- Fixed part of a drone's outrunner motor: it carries stator and bearings and bolts to the arm's holder.
- Datum: the mounting face, z up the rotor's axis.
- Holder: four M4 screws from below at (±18, ±26), reaching 5 mm in. A guard's M3 screws enter at (10, ±40).
- Stator: bore 36, 20 long, underside at z = 14, glued on. Windings hang to z = 9.5.
- Bearings: two 6001 (28 outside, 8 wide), undersides at z = 6 and 30, kept from rising by a 28 x 1.2 circlip.
- Three phase leads rise at x = 33 through a grommet for a 16 mm hole.
- The spinning magnet ring, 98 outside and 94 inside, starts at z = 8; the bell's underside is at 45. Air gap 0.5.
- Lift 152 N; torque 6.3 N m.
- 3,600 a year.

With an air gap of 0.5 mm, stator and bearings must share one axis. I turn both seats in one chucking, from 6061-T6, which also leads heat from the stator into the flange.

The flange is 98 mm across and 6 mm thick. It gives the M4 screws a full thread and stays 2 mm under the magnet ring. A step 40 mm wide rises to z = 14 and sets the stator's height.

Above it the tower is 35.95 outside, for a thin film of glue. Torque shears that film with 6.3 N m / 18 mm = 350 N over 2260 mm², only 0.15 MPa. The 27.98 bore presses lightly on the bearings and leaves a 4 mm wall. Below them it narrows to 24, a shoulder for the lower outer ring. A groove above the upper bearing takes the circlip, which holds against the lift.

The tower ends at z = 41.5, clear of the bell. Threads and the 16 mm lead hole are drilled in a jig.

The part in FreeCAD (millimetres):

```python
"""Motor base. z = 0 on the arm tube's axis, so the mounting face lies at z = 44."""

import FreeCAD as App
import Part
from FreeCAD import Vector

Z = Vector(0, 0, 1)
SIDES = (1, -1)
HOLDER_Z = (14, 44)
BOSS_Y = 26
MOTOR_SCREW_X = 18
MOTOR_D = 98
FLANGE_TOP = 50
STATOR_BORE = 36
STATOR_Z = (58, 78)
BOND_GAP, BEARING_PRESS = 0.05, 0.02  # on the diameter
BEARING_D = 28
BEARING_W = 8
BEARING_Z = (50, 74)
TOWER_TOP = 85.5
CIRCLIP_T, CIRCLIP_GROOVE_D = 1.2, 29.4  # DIN 472, 28 x 1.2
PHASE_X = 33
PHASE_HOLE_D = 16
GUARD_SCREW = (10, 40)


def corners(size, x=0):
    return [(x + i * size[0] / 2, j * size[1] / 2) for i in SIDES for j in SIDES]


def turn(profile):
    """Revolves (radius, place along the axis) points."""
    points = [Vector(r, 0, along) for r, along in profile]
    face = Part.Face(Part.makePolygon(points + points[:1]))
    return face.revolve(Vector(0, 0, 0), Z, 360)


MOTOR_SCREWS = corners((2 * MOTOR_SCREW_X, 2 * BOSS_Y))
GUARD_SCREWS = [(GUARD_SCREW[0], s * GUARD_SCREW[1]) for s in SIDES]
CIRCLIP_Z = BEARING_Z[1] + BEARING_W
STATOR_SEAT_R, BEARING_SEAT_R = (STATOR_BORE - BOND_GAP) / 2, (BEARING_D - BEARING_PRESS) / 2
BASE_OUTSIDE = [(STATOR_SEAT_R - 0.6, TOWER_TOP), (STATOR_SEAT_R, TOWER_TOP - 1.5), (STATOR_SEAT_R, STATOR_Z[0]), (STATOR_BORE / 2 + 2, STATOR_Z[0]),
                (STATOR_BORE / 2 + 2, FLANGE_TOP), (MOTOR_D / 2 - 0.5, FLANGE_TOP), (MOTOR_D / 2, FLANGE_TOP - 0.5), (MOTOR_D / 2, HOLDER_Z[1])]
BASE_INSIDE = [(BEARING_SEAT_R + 0.5, TOWER_TOP), (BEARING_SEAT_R, TOWER_TOP - 0.5), (BEARING_SEAT_R, BEARING_Z[0]), (BEARING_D / 2 - 2, BEARING_Z[0]), (BEARING_D / 2 - 2, HOLDER_Z[1])]
BASE_HOLES = [Part.makeCylinder(d / 2, FLANGE_TOP - HOLDER_Z[1], Vector(x, y, HOLDER_Z[1])) for spots, d in
              ((MOTOR_SCREWS, 4), (GUARD_SCREWS, 3), ([(PHASE_X, 0)], PHASE_HOLE_D)) for x, y in spots]

base = turn(BASE_OUTSIDE + BASE_INSIDE[::-1])
base = base.cut(Part.makeCylinder(CIRCLIP_GROOVE_D / 2, CIRCLIP_T + 0.1, Vector(0, 0, CIRCLIP_Z)))
base = base.cut(BASE_HOLES)

result = base
Part.show(result)
```
